Two supports hold a cooling manifold above a pair of rails; 2,000 are needed a year. Take the rail's top and the manifold's horizontal axis, 41 mm above it, as datums. The support meets a flat pad 31 mm behind the axis, 16 mm wide and 22 mm high, into whose blind tapped holes M5 screws run from behind, through the support, 35 and 47 mm above the rail. A separate upright stands against its back and shares any backward push. The support takes one M8 bolt into the rail, tightened from above before the manifold is fitted, and stays there when the manifold is removed. It carries 110 N downwards at the axis. Above the manifold's axis it must also offer a hold for a 12 mm hook.

The load hangs in front of the upright, so the foot runs forward under it: the bolt slot is 33 mm from the bracket's back, within 1 mm of the point below the manifold's axis. The slot is 9 x 13 mm and lies across the foot, for adjustment sideways.

Zinc-plated mild steel, 3 mm thick, is cut flat and bent once, with a 3 mm inside radius. The 110 N acts 32.5 mm from the middle of the sheet. At the lower 5.5 mm screw hole that gives 3,575 / 27 mm³ = 132 N/mm², against a yield of 235. A 2 mm sheet would see about 290 and bend for good.

The strip is 24 mm wide at the foot and narrows to 20 mm. At the top it ends in an eye, 29 mm across and centred 85 mm above the rail, whose 14.5 mm hole takes the hook.

CAD program (FreeCAD, mm):

```python
"""Bracket. The origin is on the rail's top at the bracket's back, 34 mm behind the manifold's axis; +Y points to the rear."""

import FreeCAD as App
import Part
from FreeCAD import Vector

HEADER_Z = 41
SCREW_HOLE = 5.5
SCREW_SPAN = 12
SHEET, BEND_R = 3, 3
EYE_D, EYE_HOLE, EYE_Z = 29, 14.5, HEADER_Z + 44
NECK_W, NECK_R, BRACKET_W = 20, 12, 24
TAPER_FROM, TAPER_TO = HEADER_Z + 26, HEADER_Z - 10
FOOT_L, FOOT_R = 49, 9  # from the bracket's back to its toe
SLOT_W, SLOT_L, SLOT_AT = 9, 13, 16  # for an M8 bolt, and its place behind the toe

# The front outline of the bracket, from the floor up, with the screw holes.
side = [(BRACKET_W / 2, 0), (BRACKET_W / 2, TAPER_TO), (NECK_W / 2, TAPER_FROM), (NECK_W / 2, EYE_Z)]
eye = Part.makeCylinder(EYE_D / 2, FOOT_L, Vector(0, 0, EYE_Z), Vector(0, -1, 0))
holes = [
    Part.makeCylinder(d / 2, FOOT_L, Vector(0, 0, z), Vector(0, -1, 0))
    for d, z in [
        (SCREW_HOLE, HEADER_Z - SCREW_SPAN / 2),
        (SCREW_HOLE, HEADER_Z + SCREW_SPAN / 2),
        (EYE_HOLE, EYE_Z),
    ]
]
points = [Vector(x, 0, z) for x, z in side + [(-x, z) for x, z in reversed(side)]]
outline = Part.Face(Part.makePolygon(points + points[:1])).extrude(Vector(0, -FOOT_L, 0))
outline = outline.fuse(eye).removeSplitter()
# The two edges along Y where the neck meets the eye.
neck_edges = [
    e for e in outline.Edges
    if abs(e.CenterOfMass.y + FOOT_L / 2) < 0.01 and TAPER_FROM + 1 < e.CenterOfMass.z < EYE_Z - 1
]
outline = outline.makeFillet(NECK_R, neck_edges).cut(holes)

points = [
    Vector(-EYE_D, y, z)
    for y, z in [
        (0, 0),
        (0, EYE_Z + EYE_D),
        (-SHEET, EYE_Z + EYE_D),
        (-SHEET, SHEET),
        (-FOOT_L, SHEET),
        (-FOOT_L, 0),
    ]
]
part = Part.Face(Part.makePolygon(points + points[:1])).extrude(Vector(2 * EYE_D, 0, 0))
for corner, radius in [(Vector(0, -SHEET, SHEET), BEND_R), (Vector(0, 0, 0), BEND_R + SHEET)]:
    bend_edges = [e for e in part.Edges if e.CenterOfMass.distanceToPoint(corner) < 0.01]
    part = part.makeFillet(radius, bend_edges)
part = part.common(outline).removeSplitter()

# The two upright edges of the toe.
toe_edges = [
    e for e in part.Edges
    if abs(e.CenterOfMass.y + FOOT_L) < 0.01 and abs(e.CenterOfMass.z - SHEET / 2) < 0.01
]
part = part.makeFillet(FOOT_R, toe_edges)

x, y, r = (SLOT_L - SLOT_W) / 2, SLOT_AT - FOOT_L, SLOT_W / 2
slot_wire = Part.Wire([
    Part.LineSegment(Vector(-x, y - r, 0), Vector(x, y - r, 0)).toShape(),
    Part.Arc(Vector(x, y - r, 0), Vector(x + r, y, 0), Vector(x, y + r, 0)).toShape(),
    Part.LineSegment(Vector(x, y + r, 0), Vector(-x, y + r, 0)).toShape(),
    Part.Arc(Vector(-x, y + r, 0), Vector(-x - r, y, 0), Vector(-x, y - r, 0)).toShape(),
])
slot = Part.Face(slot_wire).extrude(Vector(0, 0, SHEET))

result = part.cut(slot)
Part.show(result)
```
